- Divides the two oil chambers of a prosthetic knee's damper. Datum: shoulder of the upper rod, which rests on the piston's top.
- Bore 28 mm. Pressure up to 120 bar from below, 6.4 kN.
- Upper rod: 10 mm, with a 6.5 mm spigot going 8 mm down into the piston, then a 2 mm thread relief; its M6 thread starts 10 mm below the shoulder. A second 10 mm rod screws on there and clamps the piston.
- Bought rings: guide band 28 × 24.9 × 2.5 mm; seal 28 × 23.1 × 2.2 mm.
- Bought relief insert, 4.75 × 7.5 mm, fed from below.
- With the knee straight, two 4.2 mm side ports are centred 0.3 mm above the shoulder, and the bore widens from 3.1 mm below it.
- A 26.5 mm spring of 2 mm wire presses underneath.
- 1,000 a year.

I make the piston 10 mm long, so that the lower rod clamps it just where the thread starts. It is turned from 7075: the upper rod's shoulder bears on about 38 mm². It takes the oil's 6,400 N and the thread's clamp force, some 9,000 N if tightened to 10 N m: 15,400 / 38 = 405 MPa, still under that alloy's yield of about 500.

The body is 27.7 mm across and never touches the bore; the guide band does. The seal lies above the band, with its groove ending 3.3 mm below the top, so it stops just short of the widened bore. A 2 mm chamfer on the top edge keeps the side ports open when the knee is straight.

The relief insert is pressed in from below, 8 mm off centre. That leaves 2.4 mm of metal to the spigot's hole and 1.2 mm to the seal groove, and keeps it inside the spring's coils. A 2.5 mm hole leads on to the top.

The model, in OpenSCAD:

```openscad
/* Piston. The relief valve in it lets the knee give when a shut flexion valve is overloaded.
z runs up from the piston's underside; the upper rod's shoulder rests on its top, at z = 10. */

$fn = 96;
eps = 0.01;

BORE = 28;
PISTON_L = 10;
PISTON_D = BORE - 0.3;
SPIGOT_D = 6.5;
// the piston's guide band and its seal: [z, depth, width]
BAND = [2.25, 1.55, 2.5];
PISTON_SEAL = [5.6, 2.45, 2.2];
RELIEF_D = 4.75;
RELIEF_L = 7.5;
RELIEF_X = 8;
RELIEF_WAY = 2.5;

// Corners [r, z], rising, of a seal's groove in a face of diameter d that seals on another diameter.
function groove(d, seals_on, seal) =
    let (z = seal[0], depth = seal[1], width = seal[2],
         root = seals_on / 2 + sign(d - seals_on) * depth)
    [[d / 2, z - width / 2], [root, z - width / 2], [root, z + width / 2], [d / 2, z + width / 2]];

function point_length(d) = d / 2 / tan(59);

// A hole up from z = 0, with the drill's point beyond its depth.
module drilled(d, depth) {
    rotate_extrude()
        polygon([[0, -eps], [d / 2, -eps], [d / 2, depth], [0, depth + point_length(d)]]);
}

module piston() {
    d = PISTON_D;
    hole = SPIGOT_D / 2;
    difference() {
        rotate_extrude()
            polygon(concat(
                [[hole, 0], [d / 2 - 0.3, 0], [d / 2, 0.3]],
                groove(d, BORE, BAND),
                groove(d, BORE, PISTON_SEAL),
                [[d / 2, PISTON_L - 2], [d / 2 - 2, PISTON_L],
                 [hole + 0.3, PISTON_L], [hole, PISTON_L - 0.3]]
            ));
        translate([RELIEF_X, 0, 0]) {
            translate([0, 0, -eps])
                cylinder(d = RELIEF_WAY, h = PISTON_L + 2 * eps);
            drilled(RELIEF_D, RELIEF_L);
        }
    }
}

piston();
```
